Between the motor and the side brush of a robot vacuum sits a double gear, which makes both reductions of 5:1. It turns on a fixed steel pin 2 mm thick.

Heights are from the gearbox floor, in millimetres.
- The lid's underside is at 8.2.
- Motor pinion: brass, 11 teeth, module 0.5, 20°, shift +0.3, with teeth from 3.5 to 8.0. Its axis is 16.5 from the pin.
- Output gear: acetal, 55 teeth, module 0.5, shift -0.3, with teeth from 0.3 to 4.3. Its axis is 16.5 away on the opposite side. Its shaft, 4.5 thick, rises above the teeth to 7.9.
- The gearbox wall stands 14.6 from the pin.

The gear runs at 700 rpm. A jammed brush puts 0.1 N m on the output gear. The box is greased once, for life. There are two gearboxes in each robot: 100,000 gears a year.

The two reductions and equal centre distances fix the teeth: a wheel of 55 with a shift of -0.3 for the motor, and a pinion of 11 with +0.3 for the output gear. The positive shift thickens the small pinion's roots.

I mould both as one piece in nylon PA6, which runs quietly on brass and wears little against acetal. In a jam the pinion's tooth carries 0.1 / 0.01375 = 7.3 N. With 4 of face in mesh and a form factor near 0.3, that is 7.3 / (4 × 0.5 × 0.3) = 12 MPa.

The wheel is 2.8 wide and sits at the top, 0.8 above the output gear. Its teeth reach 14.1 from the pin and pass that gear's shaft with 16.5 - 14.1 - 2.25 = 0.15 to spare. The whole is 7.6 long, which leaves 0.6 of end play between floor and lid.

Coring one face leaves a web of 1.8 and a rim of 1.5, so the wheel shrinks evenly. The bore of 2.15 runs freely on the pin and leaves 1.2 under the pinion's teeth.

The model, in FreeCAD:

```python
"""Side compound gear. z = 0 is the wheel's upper face, 7.9 above the gearbox floor; +z points down to that floor."""

import math
import FreeCAD as App
import Part
from FreeCAD import Vector

PIN_RUN = 2.15
LEAD_IN = 0.4


def polar(radius, angle):
    return Vector(radius * math.cos(math.radians(angle)), radius * math.sin(math.radians(angle)), 0)


PRESSURE_ANGLE, BACKLASH = 20, 0.16  # backlash of a pair, in modules
MOTOR_PINION = (11, 0.5, 0.3)
SIDE_WHEEL = (55, 0.5, -0.3)
SIDE_Z = (18, 19.5, 27.7, 29.5)  # gearbox, from the ground up: underside, floor, rim, top of the lid
SIDE_GEAR_Z = SIDE_Z[1] + 0.3


def cone(d, z0, z1, draft):
    """A cone on the z axis, d wide at z0; it narrows on the way to z1."""
    height = abs(z1 - z0)
    return Part.makeCone(d / 2, d / 2 - height * math.tan(math.radians(draft)), height,
                         Vector(0, 0, z0), Vector(0, 0, z1 - z0))


def lead_in(d, z, toward):
    """The chamfer at the mouth z of a hole that runs toward another z."""
    return cone(d + 2 * LEAD_IN, z, z + math.copysign(LEAD_IN, toward - z), 45)


def tip_radius(gear):
    teeth, module, shift = gear
    return module * (teeth / 2 + shift + (1 if teeth > 16 else 0.9))


def root_radius(gear):
    teeth, module, shift = gear
    return module * (teeth / 2 + shift - 1.25)


def gear_outline(gear):
    """Involute spur teeth, the first one on +x."""
    teeth, module, shift = gear
    angle, tip, root = math.radians(PRESSURE_ANGLE), tip_radius(gear), root_radius(gear)
    base = module * teeth / 2 * math.cos(angle)
    thick = math.pi / 2 + 2 * shift * math.tan(angle) - BACKLASH / 2

    def half(r):
        roll = math.acos(min(base / r, 1))
        return math.degrees(thick / teeth + math.tan(angle) - angle - math.tan(roll) + roll)

    def at(r, k, way):
        return polar(r, 360 * k / teeth + way * half(r))

    foot = base if base > root + 0.1 else root
    middle = (foot + tip) / 2
    edges = []
    for k in range(teeth):
        if foot > root:
            edges.append(Part.LineSegment(at(root, k, -1), at(foot, k, -1)).toShape())
        edges.append(Part.Arc(at(foot, k, -1), at(middle, k, -1), at(tip, k, -1)).toShape())
        edges.append(Part.LineSegment(at(tip, k, -1), at(tip, k, 1)).toShape())
        edges.append(Part.Arc(at(tip, k, 1), at(middle, k, 1), at(foot, k, 1)).toShape())
        if foot > root:
            edges.append(Part.LineSegment(at(foot, k, 1), at(root, k, 1)).toShape())
        edges.append(Part.LineSegment(at(root, k, 1), at(root, (k + 1) % teeth, -1)).toShape())
    return Part.Face(Part.Wire(edges))


def spur(gear, width, hub):
    """A moulded wheel with an even web: it is cored from its face at z = 0."""
    core = cone(2 * root_radius(gear) - 3, 0, width - 1.8, 3).cut(cone(hub, width, -1, 1))
    return gear_outline(gear).extrude(Vector(0, 0, width)).cut(core)


def gear_bore(length):
    bore = Part.makeCylinder(PIN_RUN / 2, length)
    return [bore, lead_in(PIN_RUN, 0, length), lead_in(PIN_RUN, length, 0)]


wheel = SIDE_WHEEL
pinion = MOTOR_PINION
width = 2.8
length = SIDE_Z[2] - SIDE_GEAR_Z - 0.3

teeth = gear_outline(pinion).extrude(Vector(0, 0, length - width))
teeth.translate(Vector(0, 0, width))

gear = spur(wheel, width, 6.4).fuse(teeth).removeSplitter()
for tool in gear_bore(length):
    gear = gear.cut(tool)

result = gear.removeSplitter()
Part.show(result)
```
